A moving table runs on a channel-shaped saddle over a belt drive. A fixed strip must pass through that saddle and cover the drive over its whole length.

Heights are from the drive's motor face, widths from its centre line.

- The bed is 511 long. End plates at both ends have 3.4 mm holes at ±56, height 50.5; they are the only support.
- The saddle's floor passes at height 44, its cheeks at ±61, and the table's underside at 59.
- The bed's side walls, at ±55 to ±60, reach height 35. The slot between them and the strip must stop a 12 mm test finger, yet pass the saddle.
- A hand may lean on mid-length with 50 N; the strip must not touch the saddle's floor.
- Glue drips and dust fall on it.
- 500 are needed a year.

With support at the ends only, stiffness over 511 mm decides the section. It is also constant from end to end, so I extrude it in 6063-T6, saw it and tap the ends.

The strip is 120 mm wide, which leaves 1 mm to each cheek. Its top lies at height 55, 4 mm under the table. The top wall is 2.5 mm thick, and edge ribs 8 mm wide reach down to 46. They do three jobs:

- They leave an 11 mm slot above the bed's walls, too small for the test finger.
- They take the M3 end threads.
- They stiffen the strip to about 2,020 mm⁴, flutes and rounded corners counted.

A 50 N hand then bends it by 50 x 511³ / (48 x 70,000 x 2,020) = 0.98 mm. Its own weight adds less than 0.1 mm, and the saddle's floor is 2 mm below the ribs. Shallow flutes run along both sides of the top.

CAD program (FreeCAD, mm):

```python
"""Y cover."""

import math
import FreeCAD as App
import Part
from FreeCAD import Vector

RIGHT = Vector(1, 0, 0)
LEFT = Vector(-1, 0, 0)
BOTH = (-1, 1)
PITCH = {3: 0.5}
DRILL_POINT = 118


def point_of(d):
    """Length of a twist drill's point."""
    return d / 2 / math.tan(math.radians(DRILL_POINT / 2))


def tapped(m, at, way, length):
    """Cutters for blind tapped holes: their mouths, and the way into the metal."""
    pitch = PITCH[m]
    d = round(m - pitch, 1)
    depth = length + 3 * pitch
    cutters = []
    for p in at:
        hole = Part.makeCylinder(d / 2, depth, p, way)
        thread = Part.makeCylinder(m / 2, length, p, way)
        point = Part.makeCone(d / 2, 0, point_of(d), p + way * depth, way)
        cutters.append(hole.fuse([thread, point]))
    return cutters


def flipped(points, hand=-1):
    return [(hand * p[0], *p[1:]) for p in points]


def symmetric(half):
    """The whole outline from its right half."""
    return half + flipped(half)[::-1]


def cut_length(section, start, end):
    """A length of extruded profile along X; a third number rounds that corner."""
    points = [Vector(start, p[0], p[1]) for p in section]
    face = Part.Face(Part.makePolygon(points + points[:1]))
    body = face.extrude(RIGHT * (end - start))
    for radius in sorted({p[2] for p in section if len(p) > 2}, reverse=True):
        corners = [Vector((start + end) / 2, p[0], p[1]) for p in section if p[2:] == (radius,)]
        edges = [e for e in body.Edges if any((e.CenterOfMass - c).Length < 1e-4 for c in corners)]
        body = body.makeFillet(radius, edges)
    return body


side_front, side_rear = 62, 573
y_motor_y = 542
bed_half = 60
bed_start, bed_end = y_motor_y - side_rear, y_motor_y - side_front
y_cover_top, y_cover_lip, y_cover_wall, y_cover_screw = 55, 46, 2.5, (56, 50.5)


def fluted(places, face, width, depth):
    """Small grooves in a face, in the order of the places."""
    way = math.copysign(width / 2, places[-1] - places[0])
    return [p for u in places for p in ((u - way, face), (u - way / 2, face - depth), (u + way / 2, face - depth), (u + way, face))]


def y_cover_section():
    under = y_cover_top - y_cover_wall
    return symmetric([(52, under, 2), (52, y_cover_lip, 1), (bed_half, y_cover_lip, 1), (bed_half, y_cover_top, 1), *fluted(range(54, 32, -3), y_cover_top, 1.2, 0.4)])


y_cover_holes = []
for x, way in ((bed_start, RIGHT), (bed_end, LEFT)):
    y_cover_holes += tapped(3, [Vector(x, s * y_cover_screw[0], y_cover_screw[1]) for s in BOTH], way, 8)

cover = cut_length(y_cover_section(), bed_start, bed_end)
cover = cover.cut(y_cover_holes)

result = cover
Part.show(result)
```
